- Pivot for the rear link of a prosthetic knee. It turns with the link.
- Measured from the middle of the pin: the link's two arms reach from 3.5 to 11.45 mm on each side, with 10 mm reamed holes.
- Outboard, a needle bearing without an inner ring spans 12.5 to 22.5 mm on each side, for a 10 mm shaft. A cap closes it at 22.5.
- Up to 5.7 kN across the pin, shared by both ends, with a 125 kg wearer standing on the toe. A million steps a year.
- Greased; some sweat may get in.
- Each knee has two, so 400 a year.

The needles roll directly on this pin, so its surface has to be a bearing race. That settles the material: 100Cr6, turned, hardened and ground.

Each end carries 2.85 kN at the bearing's middle, 6 mm outside the link's face. The bending is 17 N·m, and a 10 mm section sees about 175 MPa, which hardened steel takes for life.

The middle 22 mm is ground to 10.03 and pressed through both arms, so it can neither turn nor creep. The ends are 9.995, to run in the needles. The change of size lies just inside the link's faces. At 44 mm long the pin stops 0.5 mm short of each cap, so it can't push one off. Both ends have the same 0.5 mm chamfer, which leads the pin into the press and the bearings over it, and there is no wrong way round.

CAD program (build123d, mm):

```python
"""Link pin."""

import math
from build123d import *

SLOT_Y = 12
SHIM = 0.5
END_PLAY = 0.05
LINK_Y = SLOT_Y - SHIM - END_PLAY
PIN_D = 10
PIN_PRESS = 0.03
PIN_PLAY = 0.01
LINK_PIN_L = 44


def outline(corners):
    """A face through corners (u, v) or (u, v, radius)."""
    points, edges, ends = [Vector(c[:2]) for c in corners], [], []
    for k, corner in enumerate(corners):
        p, r = points[k], corner[2] if len(corner) > 2 else 0
        back, on = (points[k - 1] - p).normalized(), (points[(k + 1) % len(points)] - p).normalized()
        half = math.radians(back.get_angle(on)) / 2
        ends.append((p + back * (r / math.tan(half)), p + on * (r / math.tan(half))))
        if r:
            edges.append(Edge.make_three_point_arc(ends[-1][0], p + (back + on).normalized() * (r / math.sin(half) - r), ends[-1][1]))
    edges += [Edge.make_line(ends[k - 1][1], ends[k][0]) for k in range(len(ends))]
    face = Face(Wire(edges))
    return face if face.normal_at().Z > 0 else -face


def side(face):
    """An outline drawn in the side view, or a half section about the z axis."""
    return Plane.XZ * face


# Pressed through both arms of the rear link; its ends run in needle bearings, under the caps
r, seat, end = (PIN_D - PIN_PLAY / 2) / 2, (PIN_D + PIN_PRESS) / 2, LINK_PIN_L / 2
half = [(seat, LINK_Y - 0.5), (r, LINK_Y), (r, end - 0.5), (r - 0.5, end), (0, end)]
with BuildPart() as pin:
    revolve(side(outline([*half, *((x, -z) for x, z in half[::-1])])))

result = pin.part
```
